- A keyed shaft, 14 mm across and 135 g, is plugged into a gearhead with a hollow output. This part stops it from sliding out as the robot's wrist tilts.
- Datum: the gearhead's back face, 60 mm square, centred on the shaft. The shaft's end lies 0.5 mm below it, and turns at up to 170 rpm.
- Four long M5 screws pass through the gearhead from this face, on a 68 mm circle, at its corners.
- The next fixed neighbour is 30 mm behind the face. Two motor cables cross nearer, from about 9 mm behind it, midway between two of the screws.
- It is fitted by hand through an opening 100 mm across, and taken off when the shaft is pulled.
- No paint, which could flake into the gearhead's grease.
- 20 a year.

The shaft weighs 135 g and its key gives no thrust, so a flat plate across the hole is enough. It lies under the heads of the gearhead's own four screws, and no extra threads are needed.

The plate is 60 mm square, as the gearhead's back is, with corners rounded at 5 mm. Its diagonal is then 81 mm, and it passes the 100 mm opening. At 3 mm thick, with 5 mm screw heads, it uses 8 of the 30 mm behind the face. The cables pass between the heads, about 6 mm off the plate. The shaft is free to slide, so the 0.5 mm gap closes when the wrist tilts that way, and the shaft's end rubs on the plate. It presses with its weight at most, 1.3 N, and rubs at about 0.1 m/s; a dab of the gearhead's grease on its end is enough against wear.

Stainless steel 304 needs no paint. The outline is laser-cut, the four 5.5 mm holes are drilled in a jig, and tumbling takes off the burrs before it goes near the grease.

The model, in CadQuery:

```python
"""Shaft keeper. Lies under the screws of A5's gearhead, and keeps the plug-in shaft in.
A5 is the wrist's pitch axis, and the shaft lies along it; what tilts the shaft is the roll of A4, the axis before it. z = 0 is the gearhead's output face; its back face is at z = -72, and the plate lies from there to z = -75."""

import cadquery as cq

CLEAR = 5.5
MOTOR_SQUARE = 60
GEARHEAD_D, GEARHEAD_CIRCLE, GEARHEAD_LENGTH = 60, 68, 42
KEEPER = 3

gearhead_back = -GEARHEAD_LENGTH - MOTOR_SQUARE / 2

keeper = (
    cq.Workplane("XY", origin=(0, 0, gearhead_back))
    .rect(GEARHEAD_D, GEARHEAD_D)
    .extrude(-KEEPER)
    .edges("|Z")
    .fillet(5)
)
through_holes = (
    cq.Workplane("XY", origin=(0, 0, gearhead_back - KEEPER - 1))
    .polarArray(GEARHEAD_CIRCLE / 2, 45, 360, 4)
    .circle(CLEAR / 2)
    .extrude(KEEPER + 2)
)

result = keeper.cut(through_holes)
```
